- A robot's tool flange turns 450 degrees each way round a 14 mm conduit that doesn't turn. This part keeps the two apart, and stops a rotary union's inner shaft from turning with the flange.
- Datum: the wrist housing's back face, on the flange's axis; forward is positive.
- Housing: a 36 mm hole, 4 mm deep, and two M3 threads in the face, 27 mm to one side of the axis and 8 mm above and below it.
- Turning flange and tool plate: a bore of at least 26 mm from 2 to 78 mm.
- Union shaft: 20 mm across, starting at 63 mm. From 63 to 75 mm it has a flat, 8.5 mm from the axis, on the side of the threads. It is pushed in from the front.
- Drag of the union: allow 0.5 N m.
- The conduit enters from behind and bends there as the wrist swings.
- Volume: 400 a year.

There are 3 mm between the 20 mm shaft and the 26 mm bore. I split them into 0.2 mm clearance inside, a 2.3 mm wall and 0.5 mm outside. That gives a tube of 25 mm outside and 20.4 mm inside, ending at 75 mm.

A thin tube with a side ear and an inner flat would need several set-ups to machine, or a mould with a long core. Printed PA12 needs neither, and nylon is kind to the conduit.

- The rear mouth is rounded to 6 mm, so the conduit bends over no edge.
- A 35 mm collar drops 1.5 mm into the housing's hole and stays 0.5 mm short of the turning flange.
- A 3 mm ear takes both screws.
- The inner flat lies 8.7 mm from the axis. At 0.5 N m the shaft's edge, about 5 mm off centre, presses on it with 100 N, spread along 11 mm.
- The front end has a 1 mm lead-in for the shaft.

The part in OpenSCAD (millimetres):

```openscad
// Conduit guide. The flange's axis is z, forward is +z and the screws lie toward +x.
// The housing's back face is at z = 9, so heights here are 9 more than the brief's.

$fn = 96;
eps = 0.01;

CLEARANCE = 3.4;  // M3
WRIST_FACE_X = 9;
UNION_NECK = 20;
UNION_NECK_X = 72;
UNION_FLAT = 8.5;
GUIDE = 25;
GUIDE_END = 84;
GUIDE_EAR = 3;
GUIDE_SCREWS = [[27, 8], [27, -8]];

mouth = WRIST_FACE_X - GUIDE_EAR;
bore = UNION_NECK + 0.4;

function arc(centre, r, a0, a1, n = 24) =
    [for (i = [0:n]) let (a = a0 + (a1 - a0) * i / n) centre + r * [cos(a), sin(a)]];

// Flanged tube with a rounded mouth and a chamfered far end.
module tube() {
    r = 6;
    rotate_extrude()
        polygon(concat(
            arc([bore / 2 + r, mouth + r], r, 180, 270),
            [
                [35 / 2, mouth],
                [35 / 2, WRIST_FACE_X + 1.5],
                [GUIDE / 2, WRIST_FACE_X + 1.5],
                [GUIDE / 2, GUIDE_END],
                [(bore + 1) / 2, GUIDE_END],
                [bore / 2, GUIDE_END - 1]
            ]
        ));
}

module ear() {
    r = 4;
    translate([0, 0, mouth])
        linear_extrude(GUIDE_EAR)
            polygon(concat(
                [[12, -13]],
                arc([32 - r, -13 + r], r, -90, 0),
                arc([32 - r, 13 - r], r, 0, 90),
                [[12, 13], [17, 0]]
            ));
}

// Key inside the bore that bears on the union's flat.
module flat() {
    translate([UNION_FLAT + 0.2, -6, UNION_NECK_X])
        cube([1.8, 12, GUIDE_END - UNION_NECK_X - 1]);
}

difference() {
    union() {
        tube();
        ear();
        flat();
    }
    for (spot = GUIDE_SCREWS)
        translate([spot[0], spot[1], mouth - eps])
            cylinder(d = CLEARANCE, h = GUIDE_EAR + 2 * eps);
}
```
